Two small lamps look forward out of a robotic mower's plastic shell. This part closes the lamp's hole and holds its LED. Sizes in mm, measured along the hole's axis from the shell's outer face.

- The shell's wall is 3.2 thick. Its round hole is 14.1 across at the inner face and opens to 15 at the outer one.
- The LED is 5 across with a domed tip. It has a collar 5.8 across and 1 thick, and stands 7.6 beyond that collar. It is fitted from behind, and its plug needs free access there.
- The LED must sit centred and point along the axis.
- Hose jets, sun and stones from the lawn; 20 g when the mower is dropped.
- 40,000 a year, two for each mower.

Transparent, tough against stones and easy to mould: that is polycarbonate, in a UV-stabilised grade, since the plain one yellows and turns brittle in the sun. Lens and LED holder are one piece, which saves a separate socket and centres the light by itself.

The body is 14 mm across, so it just enters the hole's narrow inner end. Its face stands 0.4 mm proud of the shell, so dirt finds no pocket in front of it. The window is 1.6 mm thick in the middle.

Behind the wall a flange, 18 mm across and 1.5 mm thick, gives a ring about 2 mm wide for glue. A jet from outside can't get round it, but it does push the lens inward, so the bond has to carry that.

A tube runs back from the window to 9.5 mm behind the shell's face. Its bore tapers from 5.2 to 5.0 mm and guides the LED until the collar meets the tube's end. The tip then stops 0.7 mm short of the window. The bore only guides and doesn't grip, so the collar is glued to the tube's end; that keeps the LED in when the mower is dropped or the plug is pulled off.

The model, in FreeCAD:

```python
"""Lamp lens. The shell's outer face lies at z = 0, and z points outward; the flange is bonded behind the shell's wall."""

import FreeCAD as App
import Part
from FreeCAD import Vector

SKIN = 3.2
LAMP_D = 14


def turned(profile, angle=360):
    """A profile of (radius, z) corners, turned about z."""
    points = [Vector(r, 0, z) for r, z in profile]
    face = Part.Face(Part.makePolygon(points + points[:1]))
    return face.revolve(Vector(0, 0, 0), Vector(0, 0, 1), angle)


r = LAMP_D / 2
lens = turned([
    (0, 0.4), (r - 1.5, 0.4), (r - 1.2, 0), (r - 0.05, 0), (r, -SKIN), (r + 2, -SKIN),
    (r + 2, -SKIN - 1.5), (r - 1.5, -SKIN - 1.5), (r - 1.6, -1.2), (4, -1.2),
    (3.85, -9.5), (2.6, -9.5), (2.5, -1.2), (0, -1.2),
])

result = lens
Part.show(result)
```
